Eight aimable air nozzles blow into an air shower from each of these removable wall panels. Positions in mm are sideways / up from the panel's middle.

- Opening: 690 wide between stiles. The door below ends at -596, the cover above begins at 596.
- The front is flush with the passage face.
- Nozzles at ±200 / ±155 and ±200 / ±465. Each has a flange of 130 on the front, a bend of radius 2 and a body of 105.6 behind.
- M5 screws at ±250 / ±585, ±335 / -230 and ±335 / 170, into standoffs whose ends lie 1 behind the passage face.
- A foam frame, 6 thick, lies round the opening with its front 9 behind the passage face. It must be squeezed by 25 to 40 %.
- Air behind it at 400 Pa: 400 x 0.69 x 1.19 = 330 N outward.
- Wiped with isopropanol.
- 480 a year.

This is a shallow tray of 1.0 mm 304, laser-cut and folded on four sides. Stainless stands the isopropanol bare, and the film stays on through the folding.

It measures 686 x 1188, which leaves a 2 mm gap to the stiles, the door and the cover. The flanges are 11 deep. When the sheet lands on the standoffs, 1 behind the passage face, the flange edges have gone 2 into the foam, 2 / 6 = 33 %. The standoffs therefore set the squeeze at the screws, however hard these are turned. The flanges also stiffen the rim against the 330 N, which comes to 21 N for each of sixteen screws.

The brief's eight screws alone are too few for the rim between them. Along the top and bottom they stand 500 apart, and the air lays some 0.087 N/mm on the rim between them. A flange with 20 of sheet beside it has 290 mm4, so it bows out by 5 x 0.087 x 500^4 / (384 x 193000 x 290) = 1.3 mm. That leaves 0.7 / 6 = 12 % of squeeze where 25 % is needed, and the foam's own push takes more. The panel therefore has eight more 5.5 holes, each for an M5 screw: at 0 / ±585, ±335 / -470, ±335 / -30 and ±335 / 410. That halves the 500, and the bow there falls to a sixteenth, 0.08 mm. The sides are held every 200 to 240.

The weakest places are now the top corners. There the top rim runs 93 past its last screw and carries half the load of the 184 beside it, 8 N, so it gives by 8 x 93^2 x (93 + 250) / (3 x 193000 x 290) = 0.14 mm. A soft foam pushes about as hard as the air, with some 0.03 N/mm2 on the 1 mm edge and 2 beside it, which makes 0.28. That still leaves 1.72 / 6 = 29 % of squeeze.

The new screws need eight more standoffs like the others, in 7.1 holes, which are asked of the designer of the lips behind the panel, and eight more 7.5 holes round them, which are asked of the foam's designer. The side lips are one part, turned over for the other side, so the side screws lie evenly about the lip's middle, which is at -30 here.

The nozzle holes are 110. That leaves 2.2 round the 105.6 body, enough for the 2 mm bend under its flange, and the 130 flange overlaps the sheet by 10, which is room for its spot welds.

The nozzle pattern can be cut in the same laser job, with no tool to pay for at 480 a year.

The model, in FreeCAD:

```python
"""Nozzle panel. Its flanges press into the gasket; the standoffs stop it."""

import math

import FreeCAD as App
import Part
from FreeCAD import Vector

MODULE_L = 800
SHEET = 1
STILE_W = 55
REBATE = 15
LIP = 20
GAP = 2
LOWER_JOINT, UPPER_JOINT = 435, 1625  # between return door, nozzle panel and upper cover
END_Y = MODULE_L / 2
OPENING_Y = END_Y - STILE_W
PANEL_W = 2 * (OPENING_Y - GAP)
PANEL_H, PANEL_Z = UPPER_JOINT - LOWER_JOINT - GAP, (UPPER_JOINT + LOWER_JOINT) / 2
PANEL_GASKET, PANEL_SQUEEZE = 6, 2
DECK_SCREW_Y, STILE_SCREW_Z = 250, (560, 800, 1000, 1200, 1440)  # panel screws, in the middle of the lips; the side lips serve either way up
PANEL_SCREWS = [(s * DECK_SCREW_Y, z) for z in (LOWER_JOINT + LIP / 2, UPPER_JOINT - LIP / 2) for s in (-1, 0, 1)]
PANEL_SCREWS += [(s * (OPENING_Y - LIP / 2), z) for s in (-1, 1) for z in STILE_SCREW_Z]
NOZZLE_COLUMNS, NOZZLE_ROWS, NOZZLE_PITCH_Y, NOZZLE_PITCH_Z = 2, 4, 400, 310
NOZZLE_HOLE = 110
CLEAR = {3: 3.4, 4: 4.5, 5: 5.5, 6: 6.6, 8: 9, 10: 11}
Z = Vector(0, 0, 1)


def row_of(count, pitch):
    return [(k - (count - 1) / 2) * pitch for k in range(count)]


def holes(d, places, reach=4):
    """Holes that reach so far to both sides of their places."""
    return [Part.makeCylinder(d / 2, 2 * reach, Vector(x, y, -reach)) for x, y in places]


def flange(a, b, height, t):
    """Folds a flange up from the edge a to b; the flat lies left of it, its outer face on z = 0."""
    a, b = Vector(*a), Vector(*b)
    along = b - a
    out = along.cross(Z).normalize()

    def at(u, v):
        return a + out * u + Z * v

    def bend(r):
        """The middle of the bend's arc with radius r."""
        return at(r * math.sqrt(0.5), 2 * t - r * math.sqrt(0.5))

    section = Part.Wire([
        Part.LineSegment(at(-t, 0), at(0, 0)).toShape(),
        Part.Arc(at(0, 0), bend(2 * t), at(2 * t, 2 * t)).toShape(),
        Part.LineSegment(at(2 * t, 2 * t), at(2 * t, height)).toShape(),
        Part.LineSegment(at(2 * t, height), at(t, height)).toShape(),
        Part.LineSegment(at(t, height), at(t, 2 * t)).toShape(),
        Part.Arc(at(t, 2 * t), bend(t), at(0, t)).toShape(),
        Part.LineSegment(at(0, t), at(-t, t)).toShape(),
        Part.LineSegment(at(-t, t), at(-t, 0)).toShape(),
    ])
    return Part.Face(section).extrude(along)


def tray(w, h, depth, t=SHEET, relief=SHEET / 2):
    """A sheet with its face on z = 0 and four flanges; the corners are relieved."""
    x, y = w / 2 - 2 * t, h / 2 - 2 * t
    sheet = Part.makeBox(2 * x, 2 * y, t, Vector(-x, -y, 0))
    flanges = []
    for s in (-1, 1):
        flanges.append(flange((s * x, s * (relief - y), 0), (s * x, s * (y - relief), 0), depth, t))
        flanges.append(flange((s * (x - relief), s * y, 0), (s * (relief - x), s * y, 0), depth, t))
    return sheet.multiFuse(flanges).removeSplitter()


NOZZLES = [(y, z) for y in row_of(NOZZLE_COLUMNS, NOZZLE_PITCH_Y) for z in row_of(NOZZLE_ROWS, NOZZLE_PITCH_Z)]

piece = tray(PANEL_W, PANEL_H, REBATE - PANEL_GASKET + PANEL_SQUEEZE)
piece = piece.cut(holes(NOZZLE_HOLE, NOZZLES))
piece = piece.cut(holes(CLEAR[5], [(y, z - PANEL_Z) for y, z in PANEL_SCREWS]))

result = piece
Part.show(result)
```
